The joint between a motor's terminal box and its lid has to keep out dust and splashes at up to 115 °C, and is opened now and then by dealers. The box is 73 x 94 mm with 5 mm corners; its rim is 3.5 mm wide, 4.5 mm on one long side, and widens at four M4 screws at ±31 and ±41.5 mm from the middle. The lid's outer lip, 1.2 mm wide, rests on the rim and leaves a gap of 1.6 mm inside it, and 3,000 motors are built a year.

The lip fixes the gap at 1.6 mm, so 2 mm sheet is squeezed by a fifth, whatever the screw torque. FKM keeps its spring at 115 °C, where nitrile would harden. A flat frame cut on a steel-rule die needs no moulding tool.

The outline is 70 x 91 mm, and so lies 0.3 mm inside the lip and is not pinched under it. The band is 3.5 mm wide. On the thin walls about 2 mm of it bears on the rim, and the rest gives the frame enough body to be handled.

The screws pass through the frame, so water could follow them down. At each corner I carry the rubber round the 4.5 mm hole and leave 3.25 mm on its inner sides. The widened rim ends 4.5 mm from the screw's middle, so 2.25 mm of that bears on it, which seals the hole off from the box.

The model, in OpenSCAD:

```openscad
// Lid gasket.

$fn = 96;

BOX_W = 73;
BOX_L = 94;
BOX_CORNER = 5;
GASKET_T = 2;
GASKET_W = 3.5;
LID_LIP = 1.2;
LID_SCREW_X = 31;
LID_SCREW_Y = 41.5;
LID_BOSS_D = 9;
CLEARANCE_M4 = 4.5;

eps = 0.01;

module four(x, y) {
    for (sx = [-1, 1], sy = [-1, 1])
        translate([sx * x, sy * y])
            children();
}

module rounded_rectangle(w, l, r) {
    offset(r = r)
        square([w - 2 * r, l - 2 * r], center = true);
}

module box_plan(grow = 0) {
    rounded_rectangle(BOX_W + 2 * grow, BOX_L + 2 * grow, BOX_CORNER + grow);
}

// The frame's opening, which leaves rubber round the four screws.
module room_plan(wall, boss_d) {
    offset(r = 1.2) offset(delta = -1.2)
        difference() {
            square([BOX_W - 2 * wall, BOX_L - 2 * wall], center = true);
            four(LID_SCREW_X + boss_d / 2, LID_SCREW_Y + boss_d / 2)
                rounded_rectangle(2 * boss_d, 2 * boss_d, boss_d / 2 - 1.5);
        }
}

edge = LID_LIP + 0.3;

difference() {
    linear_extrude(GASKET_T)
        box_plan(-edge);
    translate([0, 0, -eps])
        linear_extrude(GASKET_T + 2 * eps) {
            room_plan(edge + GASKET_W, LID_BOSS_D + 2);
            four(LID_SCREW_X, LID_SCREW_Y)
                circle(d = CLEARANCE_M4);
        }
}
```
